- The foot that a 3.6 kg centrifuge rotor stands on. It also carries the magnets that tell the machine the rotor's type, and keeps the nut above it from working loose.
- Datum: the foot plane, height 0, on the rotor's axis.
- Hub: male thread M30 x 1.5, from height 2 to 31.
- Nut on the same thread: underside at height 21, 46 mm across flats.
- Four magnets, 5 mm in diameter and 15 long, upright on a 20 mm radius at 0, 60, 180 and 240°; lower ends at height 6. 2.5 g each.
- 13,100 rpm; the sensor must read the magnets through the part.
- Autoclave at 121 °C, detergent, ethanol.
- Yearly need: 1,000.

The sensor has to see the magnets, so the ring must not be magnetic. 6061-T6 aluminium serves, as the stress is low: each magnet pulls outward with 0.0025 × 1,372² × 0.020 = 94 N, against a 4.4 mm wall.

The ring is 21 mm high, so it jams against the nut just as its lower face reaches the foot plane. It is turned and threaded from tube.

The pockets are 5.2 mm wide and 15.2 deep, which leaves room for potting. They are drilled from the top, so the nut's face covers them: its flats lie at 23 mm radius and the pockets end at 22.6. The 5.8 mm floor keeps washing water out from below. An outside diameter of 54 mm gives the rotor its footing.

CAD program (CadQuery, mm):

```python
"""Coding ring."""

import math

import cadquery as cq

EDGE = 0.5
PLAY = 0.2
HOLLOW_Z = 33
STUB_D = 30
HUB_NUT_H = 12
CODING_D = 54
MAGNET_D, MAGNET_H, MAGNET_R, MAGNET_ANGLES = 5, 15, 20, (0, 60, 180, 240)  # rotor code in balanced pairs, potted, and shut in by the hub nut
CODING_H = HOLLOW_Z - HUB_NUT_H

magnets = [
    (MAGNET_R * math.cos(math.radians(a)), MAGNET_R * math.sin(math.radians(a)))
    for a in MAGNET_ANGLES
]

foot = (
    cq.Workplane("XY")
    .circle(CODING_D / 2)
    .circle(STUB_D / 2)
    .extrude(CODING_H)
    .edges("%CIRCLE")
    .chamfer(EDGE)
    .faces(">Z")
    .workplane(origin=(0, 0, CODING_H))
    .pushPoints(magnets)
    .hole(MAGNET_D + PLAY, MAGNET_H + PLAY)
)

result = foot
```
